This piece carries a prosthetic thumb and swings it through 50 degrees. Heights h count from the swing axis; s runs along it toward the fingers.

A 4 mm hardened shaft is pressed in on the swing axis; a bearing flange faces the piece at s 6.6. A slotted plate lies against it at s -4.2, on two 1.5 mm pins, 5 and 9 mm from the axis on a line rising 32 degrees toward the thumb.

The thumb bends about an upright axis at s 0, 9.76 mm aside. Its housing starts at h 8.4, with bushes of 7 mm bore up to h 12.2 and 5 mm bore from 18.6 to 21.1. Between them a worm wheel stands fixed on flats 5.2 mm apart, with a 2 mm cross pin at h 15.4. A 3 mm stop pin stands 7.5 mm outward, 10 degrees toward the wrist. A snag puts 7.3 N m on the wheel. 100 a year.

The snag twists the upright axle where its flats begin. Counted as a 5.2 mm round, it sees 16 × 7,300 / (π × 5.2³) = 264 MPa of shear. High-strength aluminium gives way at about 290, so I choose 42CrMo4 steel.

The arm beside the axle is only 4 mm thick. A separate axle would have a short seat there for all that torque, so arm and axle are milled from one piece. The arm's top lies at h 8.0, 0.4 mm under the housing.

The axle steps from 7 to 5 mm to suit the two bushes. Both journals are ground in one setting, since the two bushes share one housing.

Round the swing shaft the body is 8 mm across. A 7 mm hub reaches on to s 6.55 and leaves 0.05 mm to the bearing's flange. The shaft's bore is 0.02 mm under size for the press fit. The steel is blackened.

CAD program (build123d, mm):

```python
"""Thumb carrier."""

import cmath
import math
from build123d import *

PRESS = 0.02  # a pressed pin or bush is this much larger than its hole
END_PLAY = 0.05
LEAD_IN = 0.3
WHEEL_W = 5
HUB_L = 7.5
KNUCKLE_Z, FAN = 33, 4
ROW_ANGLE, RING_AT, INDEX_AT = 5, (-8.6, 104.8), (35.2, 107.3)
ROW = {"middle": 22.5, "ring": 0, "little": -23.4}  # along the row of geared knuckles
GEAR_PIN_D = 1.5
WEB_HALF = 1.1
GEAR_W = 4.1
SHAFT_Z = 30.7
CRANK_CENTRES = 31.8
INDEX_WHEEL_X = -20
BEVEL_BACK = {"gear": 10, "pinion": 12}
THUMB_PIVOT = (22.9, 52.7, 53.5)
SWING = 50
SWING_Z = 38.1
SHAFT_D = 4  # of the swing and Geneva shafts
GENEVA_CENTRES = 16
GENEVA_T = 3
CARRIER_HALF, CARRIER_R, CARRIER_UNDER, CARRIER_END = 4.2, 4, 4, 20
FOLLOWER_HUB_D = 7
FOLLOWER_PINS = [(5, -85), (9, -85)]
FAR_WALL = (7.2, 11.2)
SWING_FLANGE_T = 0.6
HOUSING_T = 14
CLEVIS_GAP = 6.4
THUMB_AXLE_D = 7
THUMB_AXLE_FLAT = 2.6
AXLE_TIP_D = 5
AXLE_TOP = 5.5
WHEEL_PIN_D = 2
STOP_PIN_D = 3
STOP_PIN_AT = (7.5, -10)


def polar(r, angle):
    return cmath.rect(r, math.radians(angle))


def xy(point):
    return (point.real, point.imag)


def spot(place, *at):
    return (place * Pos(*at)).position


def way(place, *along):
    return spot(place, *along) - place.position


ALONG_Y = Rot(-90, 0, 0)
DROP = KNUCKLE_Z - SHAFT_Z
GEAR_X = -WEB_HALF - GEAR_W / 2
SPLAY = {"middle": -FAN, "ring": 0, "little": FAN}
ROW_PLACE = Pos(*RING_AT, KNUCKLE_Z) * Rot(0, 0, ROW_ANGLE)
KNUCKLE = {"index": Pos(*INDEX_AT, KNUCKLE_Z) * Rot(0, 0, ROW_ANGLE - 2 * FAN),
           **{f: ROW_PLACE * Pos(u, -GEAR_X * math.sin(math.radians(SPLAY[f]))) * Rot(0, 0, SPLAY[f]) for f, u in ROW.items()}}
CRANK_AT = complex(-math.sqrt(CRANK_CENTRES**2 - DROP**2), -DROP)
CRANK = KNUCKLE["index"] * Pos(0, *xy(CRANK_AT))
APEX_X = INDEX_WHEEL_X - WHEEL_W / 2 + HUB_L + BEVEL_BACK["gear"]  # where the Geneva shaft's axis meets the crank shaft's
THUMB_RISE = THUMB_PIVOT[2] - SWING_Z
PIVOT_SEEN = spot(CRANK.inverse(), *THUMB_PIVOT)  # from the crank shaft
GENEVA_DIP = math.degrees(math.asin((SWING_Z - SHAFT_Z) / GENEVA_CENTRES))
GENEVA_AT = polar(GENEVA_CENTRES, -GENEVA_DIP)
SWING_ARM = PIVOT_SEEN.X - APEX_X + GENEVA_AT.real
GENEVA_Y = -CARRIER_HALF - GENEVA_T
HUB_END = FAR_WALL[0] - SWING_FLANGE_T - END_PLAY
CUT = Mode.SUBTRACT


def outline(points, radius=0):
    area = sum(a[0] * b[1] - a[1] * b[0] for a, b in zip(points, [*points[1:], points[0]]))
    with BuildSketch() as sketch:
        Polygon(*(points if area > 0 else points[::-1]), align=None)
        if radius:
            fillet(sketch.vertices(), radius)
    return sketch.sketch


def oblong(x0, y0, x1, y1, radius=0):
    return outline([(x0, y0), (x1, y0), (x1, y1), (x0, y1)], radius)


def discs(d, *centres):
    with BuildSketch() as sketch:
        with Locations(*(centres or [(0, 0)])):
            Circle(d / 2)
    return sketch.sketch


def slab(sketch, start, end, mode=Mode.ADD, on=Plane.XY):
    """Extrudes a sketch between two heights over a plane."""
    plane = on if isinstance(on, Plane) else Plane(on)
    return extrude(plane.offset(start) * sketch, end - start, dir=plane.z_dir, mode=mode)


def drill(d, start, end, *centres, on=Plane.XY):
    slab(discs(d, *centres), start, end, CUT, on)


def turn(profile, mode=Mode.ADD, on=Location()):
    """Revolves a profile of (diameter, z) about z."""
    revolve(on * (Plane.XZ * outline([(d / 2, z) for d, z in profile])), Axis(on.position, way(on, 0, 0, 1)), mode=mode)


def rod_profile(d, start, end, edge=LEAD_IN):
    return [(0, start), (d - 2 * edge, start), (d, start + edge), (d, end - edge), (d - 2 * edge, end), (0, end)]


ACROSS = Plane(origin=(0, 0, 0), x_dir=(1, 0, 0), z_dir=(0, -1, 0))  # x and z of a piece, extruded toward -y
FOLLOWER_PLACE = Pos(0, GENEVA_Y, 0) * ALONG_Y * Rot(0, 0, GENEVA_DIP + SWING / 2)
FOLLOWER_HOLES = [xy(polar(*p)) for p in FOLLOWER_PINS]
CARRIER_TOP, THUMB_WHEEL_HALF = THUMB_RISE - HOUSING_T / 2 - 0.4, CLEVIS_GAP / 2 - END_PLAY
CARRIER_AXLE = Pos(SWING_ARM, 0, THUMB_RISE)

with BuildPart() as carrier:
    slab(discs(2 * CARRIER_R), -CARRIER_HALF, CARRIER_HALF, on=ACROSS)
    slab(discs(FOLLOWER_HUB_D), -HUB_END, 0, on=ACROSS)
    slab(outline([xy(polar(CARRIER_R, -55)), (SWING_ARM + 2, CARRIER_UNDER), (CARRIER_END, CARRIER_UNDER), (CARRIER_END, CARRIER_TOP),
                  (SWING_ARM - CARRIER_HALF, CARRIER_TOP), xy(polar(CARRIER_R, 120))]), -CARRIER_HALF, CARRIER_HALF, on=ACROSS)
    turn([(0, CARRIER_TOP - THUMB_RISE), (THUMB_AXLE_D, CARRIER_TOP - THUMB_RISE), (THUMB_AXLE_D, THUMB_WHEEL_HALF - 0.2), (AXLE_TIP_D, THUMB_WHEEL_HALF - 0.2),
          *rod_profile(AXLE_TIP_D, 0, AXLE_TOP)[3:]], on=CARRIER_AXLE)
    for side in (-1, 1):
        slab(oblong(side * THUMB_AXLE_FLAT, -THUMB_AXLE_D, side * THUMB_AXLE_D, THUMB_AXLE_D), -THUMB_WHEEL_HALF, AXLE_TOP, CUT, CARRIER_AXLE)
    drill(SHAFT_D - PRESS, -HUB_END, CARRIER_HALF, on=ACROSS)
    drill(WHEEL_PIN_D, -CARRIER_HALF, CARRIER_HALF, on=CARRIER_AXLE * ALONG_Y)
    drill(GEAR_PIN_D, GENEVA_T, GENEVA_T + 2 * CARRIER_HALF, *FOLLOWER_HOLES, on=FOLLOWER_PLACE)
    drill(STOP_PIN_D - PRESS, -THUMB_RISE, 0, xy(polar(*STOP_PIN_AT)), on=CARRIER_AXLE)

result = carrier.part
```
